Please close the lower part of a meter adapter's round rim with a piece that goes on after the cover, from the front, without tools. Heights are from the adapter's back, radii from the meter's axis.

The housing's rim stops 11.5 degrees below horizontal on each side, on shoulders at z = 45.5. Yours continues it: 172 mm outside, lip 3 mm thick, face at z = 60. A sealing ring hooks under the lip and needs about 8 mm of free height there, down to radius 81.6. The meter rests on the face and is pushed on with 220 N.

In each side of the housing is a vertical groove, 19.7 mm wide and 1.8 mm deep, splayed 7 degrees and open from z = 45.5 down. Three catches stand on the cover's deck (z = 29) at -125, -90 and -55 degrees. Their stems reach radius 77.4 and their hooks 78.6, with undersides at z = 42.15. An earthed metal band lines the rim out to radius 79.1, from the deck up to the face, and ends 30 degrees below horizontal on each side; stay clear of it. The body must be V-0 and insulating. Quantity: 10,000 a year.

The ring needs a groove between the lip and whatever closes the gap below it. In a moulding that is an undercut, so the tool gets one slide; the flange's sloping top helps it withdraw. V-0 polycarbonate gives the insulation. The spring is in the cover's catches, which bend inwards by about 1 mm as the skirt passes.

The arc spans about 157 degrees and continues the rim's section. Its flange closes the step down to the shoulders and is cut flush with the housing's sides.

Two legs, 1.6 mm thick and 22 mm long, slide in the grooves. They reach down to z = 23.5, so they are guided well before the catches meet the skirt, and 2 mm chamfers help them start.

The skirt hangs inside the rim to z = 29, and starts 32 degrees below horizontal to clear the earthed band. Its bore steps outwards at z = 42, which leaves a ledge for the hooks to hold by about 0.9 mm.

The part in FreeCAD (millimetres):

```python
"""Rim filler."""

import FreeCAD as App
import Part
from FreeCAD import Vector
import math

WALL = 2.5
PLAY = 0.3
FAR = 200  # beyond every piece
DRAFT = 0.5
LEAN = math.tan(math.radians(DRAFT))
DECK = 26.5
SHOULDER = 45.5
RIM_TOP = 60
DECK_TOP = DECK + WALL
RIM_R, RIM_T, BORE_R, SEAM = 86, 3, 79.1, 11.5
FILLER_R, FLANGE_R, STEP_R, FLANGE_T, STEP_T = 79.4, 91, 93.2, 2.8, 1.5
SKIRT_R, SKIRT_END, LEDGE = 77.6, 32, 42  # the filler's skirt and the ledge that the catches hold
FILLER_BORE = [(SKIRT_R, DECK_TOP), (SKIRT_R + 0.15, LEDGE), (FILLER_R - 0.2, LEDGE), (FILLER_R - 0.15, SHOULDER)]
FLANGE = [(BORE_R + WALL, SHOULDER + FLANGE_T + 0.6), (FLANGE_R, SHOULDER + FLANGE_T), (FLANGE_R, SHOULDER + STEP_T + 0.2), (STEP_R, SHOULDER + STEP_T)]
SPLAY = 7
SIDE_U = 78.6
GROOVE_V = -33.5
SIDE_END_V = -55
LEG_T, LEG_H, LEG_LEAD = 1.6, 22, 2  # the legs are in their grooves before the filler meets its catches


def sides(shape):
    """A shape drawn as if the housing's right side ran along Y, turned by SPLAY and placed on the right and on the left."""
    origin, up = Vector(0, 0, 0), Vector(0, 0, 1)
    left = shape.mirror(origin, Vector(1, 0, 0))
    return [shape.rotated(origin, up, SPLAY), left.rotated(origin, up, -SPLAY)]


def outline(points):
    """A face bounded by the points."""
    return Part.Face(Part.makePolygon(points + points[:1]))


def rise(x0, x1, y0, y1, height):
    """A block up or down from the shoulder; its walls lean in by DRAFT."""
    inset = abs(height) * LEAN
    end = SHOULDER + height
    across = [(x0, SHOULDER), (x1, SHOULDER), (x1 - inset, end), (x0 + inset, end)]
    along = [(y0, SHOULDER), (y1, SHOULDER), (y1 - inset, end), (y0 + inset, end)]
    a = outline([Vector(x, y0 - 1, z) for x, z in across]).extrude(Vector(0, y1 - y0 + 2, 0))
    b = outline([Vector(x0 - 1, y, z) for y, z in along]).extrude(Vector(x1 - x0 + 2, 0, 0))
    return a.common(b).Solids[0]


def arc(section, start):
    """A section (radius, z) turned about Z from 180 + start to 360 - start; above the shoulder its ends lean out by DRAFT."""
    face = outline([Vector(-r, 0, z) for r, z in section])
    ring = face.revolve(Vector(0, 0, 0), Vector(0, 0, 1), 180)
    angle = math.radians(start)
    slope = LEAN / math.cos(angle)
    end_y = -FAR * math.tan(angle)
    span = [(0, 0), (-FAR, end_y), (-FAR, -FAR), (FAR, -FAR), (FAR, end_y)]
    sector = outline([Vector(x, y - SHOULDER * slope, 0) for x, y in span])
    return ring.common(sector.extrude(Vector(0, FAR * slope, FAR)))


def rim(bore):
    """Section of the rim, from its bore over the face to the wall beneath."""
    return [(bore, RIM_TOP), (RIM_R - 0.5, RIM_TOP), (RIM_R, RIM_TOP - 0.5), (RIM_R, RIM_TOP - RIM_T + 0.4), (BORE_R + WALL, RIM_TOP - RIM_T)]


def bottom_edges(shape):
    """The edges of the leg's bottom face, shortest first."""
    edges = [e for e in shape.Edges if abs(e.CenterOfMass.z - (SHOULDER - LEG_H)) < 1e-4]
    return sorted(edges, key=lambda e: e.Length)


start, (bore, _) = SEAM + 0.15, FILLER_BORE[-1]
skirt = [(bore + WALL, SHOULDER), (bore + WALL - 0.1, LEDGE - 1), (SKIRT_R + WALL, LEDGE - 3), (SKIRT_R + WALL - 0.2, DECK_TOP)]
filler = arc(rim(FILLER_R) + FLANGE + [(STEP_R, SHOULDER), (bore, SHOULDER)], start)

# the flange ends flush with the housing's sides
for housing in sides(rise(SIDE_U + SHOULDER * LEAN, FAR, -FAR, 0, 2 * FLANGE_T)):
    filler = filler.cut(housing)

filler = filler.fuse(arc(FILLER_BORE + skirt, SKIRT_END))

# legs that slide in the housing's grooves
leg = rise(SIDE_U - WALL - LEG_T, SIDE_U - WALL, SIDE_END_V + WALL - 0.2, GROOVE_V + 0.2, -LEG_H)
leg = leg.makeChamfer(LEG_LEAD, bottom_edges(leg)[:2])
leg = leg.makeChamfer(PLAY, bottom_edges(leg)[2:])
for placed in sides(leg):
    filler = filler.fuse(placed)

result = filler.removeSplitter()
Part.show(result)
```
